The door of a steam steriliser has a plastic cover in front and a hot plate behind. Between them we need a liner that carries the cover. Sizes (right, up) are from the door's central stud.

In one plane lie the rear faces of two steel bars, with M4 threads at (±100, ±22.1), and six cover bosses at (−153, −178), (−153, 221), (9, 221), (171, 221), (150, −105) and (34, −178). The hot plate comes within 6 mm behind that plane and needs 1 mm of it for adjustment; 3 mm of felt goes between.

The cover's rim leaves −163.3 to 180.8 and −188.3 to 231.3. Right of 49 and below −131.6 it is cut away for the handle, down to −191.5, and the liner shows there.

Keep clear: the stud, 20 mm thick; hinge lugs, 97 mm high, up to −139; a 55 mm high keeper pin at 169, whose claw swings in from 140. A switch plunger presses at (165, 70). 1,500 a year.

Bars and bosses end in one plane, so the liner can be a flat sheet, laser cut without a bend. Of the 6 mm behind that plane, felt takes 3 and adjustment 1, which leaves 2 mm: that is the sheet. S355 gives the cover and the switch a firm base, and powder coating suits the corner that users see behind the handle.

The outline stays about 0.8 mm inside the cover's rim. Below the handle the cover has no wall, so a strip runs 3.5 mm lower there, to −191, and closes the pocket's back almost to the door's edge.

Two notches are open to the sides. The left one is 105 mm high and leaves 4 mm above and below the hinge lugs, which swing out through it as the door opens. The right one is 62 mm high, 3.5 mm clear of the keeper pin at each end, and starts at 130, 10 mm before the claw.

Ten 4.5 mm holes take the screws. The central hole is 28 mm, 4 mm clear of the stud all round.

CAD program (FreeCAD, mm):

```python
"""Liner. x runs right from the cabinet's left side, y back from its front, z up from the bench; the door's stud is at x = 170, z = 215."""

import FreeCAD as App
import Part
from FreeCAD import Vector

Y = Vector(0, 1, 0)
WIDTH = 490
M4 = 4.5
CX = 170
CZ = 215
DOOR_X = (3.5, 354)
DOOR_Z = (23.5, 449.5)
POCKET_X = 219
BAR_T = 19.2
LUG_T = 14.2
BAR_GAP = 25
BAR_Y = (-58, -22)
BAR_SCREW_X = (70, 270)
BUSH_COLLAR = 2.4
HINGE_LUG_Z = BAR_GAP / 2 + BAR_T + BUSH_COLLAR + 0.2
NECK_D = 24
LINER_T, COVER_BOSSES = 2, {(17, 37): 26, (17, 436): 447, (179, 436): 447, (341, 436): 447, (320, 110): 86, (204, 37): 26}  # (x, z) of each boss; the number after the colon is not used here
HINGE_GRIP = 2 * (HINGE_LUG_Z + LUG_T)
BAR_SCREWS = [(x, CZ + s * (BAR_GAP + BAR_T) / 2) for x in BAR_SCREW_X for s in (-1, 1)]

(left, right), (low, high) = DOOR_X, DOOR_Z
x0, x1 = left + 4, right - 4
z0, z1 = low + 4, high - 4
pocket_x, pocket_z = POCKET_X + 1, low + 0.5
hinge_x, hinge_h = 68 / 2, (HINGE_GRIP + 8) / 2
notch_x, notch_h = WIDTH - 380 / 2, 62 / 2

outline = [
    (x0, z0),
    (pocket_x, z0),
    (pocket_x, pocket_z),
    (x1, pocket_z),
    (x1, CZ - notch_h),
    (notch_x, CZ - notch_h),
    (notch_x, CZ + notch_h),
    (x1, CZ + notch_h),
    (x1, z1),
    (x0, z1),
    (x0, CZ + hinge_h),
    (hinge_x, CZ + hinge_h),
    (hinge_x, CZ - hinge_h),
    (x0, CZ - hinge_h),
]
points = [Vector(x, BAR_Y[1], z) for x, z in outline]
part = Part.Face(Part.makePolygon(points + points[:1])).extrude(Y * LINER_T)


def corners(shape):
    """The edges that run through the thickness."""
    return [e for e in shape.Edges if e.BoundBox.YLength > LINER_T / 2]


# the inner corner of the step down to the strip stays sharp
part = part.makeFillet(3, [e for e in corners(part)
                           if e.CenterOfMass.z > pocket_z + 1 and abs(e.CenterOfMass.x - pocket_x) > 0.1])
part = part.makeFillet(2, [e for e in corners(part) if e.CenterOfMass.z < pocket_z + 0.1])

for d, points in ((M4, [*COVER_BOSSES, *BAR_SCREWS]), (NECK_D + 4, [(CX, CZ)])):
    for x, z in points:
        part = part.cut(Part.makeCylinder(d / 2, LINER_T + 2, Vector(x, BAR_Y[1] - 1, z), Y))

result = part
Part.show(result)
```
